Piston for a 50 mm pneumatic stopper cylinder, 3,000 a year. Datum: the foot face of the piston rod, in the raised position.

- **Rod:** socket of 24.2 mm, 9.5 mm deep, then M22 x 1 to 21 mm. Its foot face bears from 25.2 to 30.5 mm diameter. The joint is tightened to 35 kN, with about 120 N m, from below.
- **Cylinder:** upper end face 1 mm above datum, bottom cap 63 mm below. Stroke 30 mm, with a soft landing at both ends.
- **Spring:** 33.5 mm outside, its upper end 10 mm below datum.

A pallet pushes the rod sideways 132 mm above datum, briefly with 3,000 N. The rod's bush is centred 16.5 mm above datum; the piston is the other support. With a 1,000 N push, bush and piston together may drag with 500 N at a friction of 0.06. Switches outside must sense the piston. Air reaches 10 bar.

Drag decides the shape. The further the piston's support lies from the bush, the smaller both forces. A skirt with the wear ring at its foot, centred 24.7 mm below datum, gives a 41.2 mm span. At 1,000 N the two carry 3,800 and 2,800 N and drag with 400 N.

At 3,000 N the ring takes 8.4 kN, and the joint 8.4 × 24.7 = 207 N m. Its clamped face holds 35 × 6.4 = 224 N m. Turned 7075-T6 carries this: the stud's 20.7 mm relief sees 104 MPa from tightening.

The body is 32 mm high, with a 1 mm pad overhang at each end. A 35 mm pocket, 22 mm deep, takes the spring; two 6 mm holes in its floor take a pin spanner. A 24.17 mm pilot centres the rod and carries an O-ring. Outside there are grooves for seal and wear ring, a seat for a ring magnet, and barbs that hold the snap-on pads.

CAD program (OpenSCAD, mm):

```openscad
// Piston, stud upward. Z = 0 is its own foot; the brief's datum, the rod's foot face, is at z = 32.

$fn = 96;
eps = 0.01;

SIDES = [-1, 1];

BORE = 50;
EDGE = 0.5;  // usual chamfer
STUD_THREAD = [22, 1];
ROOT_R = 0.4;  // at the foot of a loaded shoulder
STUD_RING = [21, 2];
GLAND_DEPTH = 1.6;  // squeezes a 2 mm cord by a fifth
GLAND_W = 2.7;
BUFFER_D = 38;
BUFFER_SEAT_H = 2;
BARB_D = 39.2;  // keeps each pad on the piston
BARB_H = 0.6;
SPRING_POCKET = 35;
PISTON_D = 49.5;
PISTON_H = 32;
PISTON_POCKET = 22;
WEAR_Z = 3.2;  // at the foot of the skirt, as far from the bush as the cap allows
WEAR_W = 8;
WEAR_T = 1.5;
PISTON_SEAL_Z = 19.5;
PISTON_SEAL_D = 43;
PISTON_SEAL_W = 3;
MAGNET_D = 40;
MAGNET_H = 4;
STUD_H = 20;
RELIEF_W = 2;
RELIEF_DEPTH = 0.65;
PILOT_D = STUD_RING[0] + 2 * GLAND_DEPTH;  // centres the rod on the piston; its O-ring lies above the land
PILOT_H = 9;
PILOT_LAND = 5;
PILOT_PLAY = 0.03;
SPANNER_AT = 11;  // for a pin spanner, in the spring pocket
SPANNER_D = 6;
SPANNER_H = 5;

r = PISTON_D / 2;
step = PISTON_H - BUFFER_SEAT_H;
stud = STUD_THREAD[0] / 2;
barb = BARB_D / 2;
pilot = (PILOT_D - PILOT_PLAY) / 2;
neck = PISTON_H + PILOT_H;
top = PISTON_H + STUD_H;

// The section of a ring or groove.
module band(inner_d, outer_d, z, height) {
    translate([inner_d / 2, z])
        square([(outer_d - inner_d) / 2, height]);
}

// The (radius, z) outline of the piston, before its grooves and pocket.
module outline() {
    polygon(concat(
        [
            [0, 0], [barb - 0.3, 0], [barb, 0.3], [barb, BUFFER_SEAT_H],
            [r - 0.3, BUFFER_SEAT_H], [r, BUFFER_SEAT_H + 0.3],
            [r, step - MAGNET_H - 0.3], [r - 0.3, step - MAGNET_H],
            [MAGNET_D / 2, step - MAGNET_H], [MAGNET_D / 2, step - 0.3],
            [MAGNET_D / 2 - 0.3, step], [barb, step],
            [barb, PISTON_H - 0.3], [barb - 0.3, PISTON_H]
        ],
        // root fillet of the pilot
        [for (a = [270:-15:180])
            [pilot + ROOT_R + ROOT_R * cos(a), PISTON_H + ROOT_R + ROOT_R * sin(a)]],
        [
            [pilot, neck - EDGE], [pilot - EDGE, neck], [stud, neck],
            [stud, top - 0.7], [stud - 0.7, top], [0, top]
        ]
    ));
}

// The spring pocket's section, with its chamfered mouth.
module pocket() {
    polygon([
        [-eps, -eps], [SPRING_POCKET / 2 + EDGE + eps, -eps],
        [SPRING_POCKET / 2, EDGE], [SPRING_POCKET / 2, PISTON_POCKET],
        [-eps, PISTON_POCKET]
    ]);
}

// A hole from z = 0 upward, with the drill's point.
module drilled(d, depth, point = 118) {
    rotate_extrude()
        polygon([
            [0, -eps], [d / 2, -eps], [d / 2, depth],
            [0, depth + d / 2 / tan(point / 2)]
        ]);
}

difference() {
    rotate_extrude()
        difference() {
            outline();
            for (z = [BARB_H, step])
                band(BUFFER_D, BORE, z, BUFFER_SEAT_H - BARB_H);
            band(BORE - 2 * WEAR_T, BORE, WEAR_Z, WEAR_W + 0.2);
            band(PISTON_SEAL_D, BORE, PISTON_SEAL_Z, PISTON_SEAL_W);
            band(STUD_RING[0], BORE, PISTON_H + PILOT_LAND, GLAND_W);
            band(2 * (stud - RELIEF_DEPTH), BORE, neck, RELIEF_W);
            pocket();
        }
    for (side = SIDES)
        translate([side * SPANNER_AT, 0, PISTON_POCKET])
            drilled(SPANNER_D, SPANNER_H);
}
```
